At the back of a self-charging vehicle, one panel gathers the dock contacts and the rear controls. Positions are sideways from the centre, positive to the left as seen from behind, and up from the floor. It closes a 212 x 88 mm opening centred at (0, 156), with M3 threads at ±113 and ±45 round that point.

Two copper bars, live while charging and 70 x 17 mm with round ends, pass through at heights 152.5 and 183.5. Their insulating block sits behind and has two M4 fixings at (±25, 168). There are 19 mm buttons at (89, 185) and (89, 149), a 12 mm docking sensor at (62, 128) and a stop button at (-75, 168), in a 46 mm cup that steps down to 44 mm where it enters the panel. Staff want a narrow view inside at (0, 116). The dock pushes against the bars at every charge. We need 200 a year.

Bars that are live at the dock pass through a metal sheet here, so clearance comes first. Each bar has a slot of 74 x 21 mm, which leaves 2 mm all round, and a 10 mm web remains between the slots. The insulating block behind holds the bars central; its two 4.5 mm holes lie in that web.

Steel sheet of 2 mm spreads the dock's push to the panel's edges. The piece is flat and laser-cut, with no bend, because everything on it faces the same way.

At 240 x 104 mm it laps the opening by 14 mm at the sides and 8 mm above and below. Its corners have an 8 mm radius. The four corner holes are 3.8 mm for M3 screws, which gives some play for a skin that isn't perfectly placed. The buttons have 19.2 mm holes, the sensor 12.5 mm and the stop button's cup 44.3 mm. A slot of 32 x 4 mm gives the view inside.

The model, in FreeCAD:

```python
"""Charge panel. x is sideways and y is the height above the floor, as in the brief; z = 0 is the outer face and +z points into the vehicle, so a view from +z is from inside."""

import FreeCAD as App
import Part
from FreeCAD import Vector

SIDES = (1, -1)  # left, right as seen from behind
CLEAR = {3: 3.4, 4: 4.5, 5: 5.5, 6: 6.6, 8: 9.0}


def four(x, y):
    """The corners of a rectangle about the origin."""
    return [(x, y), (-x, y), (-x, -y), (x, -y)]


def about(centres, points):
    """A pattern repeated about each centre."""
    return [(cx + x, cy + y) for cx, cy in centres for x, y in points]


PANEL_T = 2
BUTTON_HOLE = 19.2
REAR_STOP = (-75, 168)
CUP_D = 46
CUP_STEP = 1
CHARGE_W = 240
CHARGE_H = 104
CHARGE_Z = 156
CHARGE_R = 8
CHARGE_SCREWS = about([(0, CHARGE_Z)], four(113, 45))
REAR_BUTTONS, DOCK_SENSOR = [(89, 185), (89, 149)], (62, 128)  # the lower button lets the wheels' brakes go
SIGHT_Z, SIGHT_SLOT = 116, (32, 4)
CONTACT_Z = 168
CONTACT_STEP = 31
CONTACT_L = 70
CONTACT_W = 17
CONTACTS = [(0, e * CONTACT_STEP / 2) for e in SIDES]
BLOCK_SCREW_X = 25
SENSOR_HOLE = 12.5


def holes(points, d):
    """Holes straight through a plate."""
    return [Part.makeCylinder(d / 2, PANEL_T + 2, Vector(x, y, -1)) for x, y in points]


def slots(points, length, width):
    """Round-ended slots along x, straight through a plate."""
    r = width / 2
    a = length / 2 - r
    cutters = []
    for x, y in points:
        p1, p2 = Vector(x - a, y - r, -1), Vector(x + a, y - r, -1)
        p3, p4 = Vector(x + a, y + r, -1), Vector(x - a, y + r, -1)
        wire = Part.Wire([
            Part.LineSegment(p1, p2).toShape(),
            Part.Arc(p2, Vector(x + a + r, y, -1), p3).toShape(),
            Part.LineSegment(p3, p4).toShape(),
            Part.Arc(p4, Vector(x - a - r, y, -1), p1).toShape(),
        ])
        cutters.append(Part.Face(wire).extrude(Vector(0, 0, PANEL_T + 2)))
    return cutters


CUP_HOLE = CUP_D - 2 * CUP_STEP + 0.3
BLOCK_SCREWS = [(s * BLOCK_SCREW_X, 0) for s in SIDES]

panel = Part.makeBox(CHARGE_W, CHARGE_H, PANEL_T, Vector(-CHARGE_W / 2, CHARGE_Z - CHARGE_H / 2, 0))
corners = [e for e in panel.Edges if e.BoundBox.ZLength > PANEL_T / 2]
panel = panel.makeFillet(CHARGE_R, corners)

cutters = slots(about([(0, CONTACT_Z)], CONTACTS), CONTACT_L + 2 * PANEL_T, CONTACT_W + 2 * PANEL_T)
cutters += slots([(0, SIGHT_Z)], *SIGHT_SLOT)
cutters += holes(REAR_BUTTONS, BUTTON_HOLE)
cutters += holes([REAR_STOP], CUP_HOLE)
cutters += holes([DOCK_SENSOR], SENSOR_HOLE)
cutters += holes(CHARGE_SCREWS, CLEAR[3] + 0.4)
cutters += holes(about([(0, CONTACT_Z)], BLOCK_SCREWS), CLEAR[4])

result = panel.cut(cutters)
Part.show(result)
```
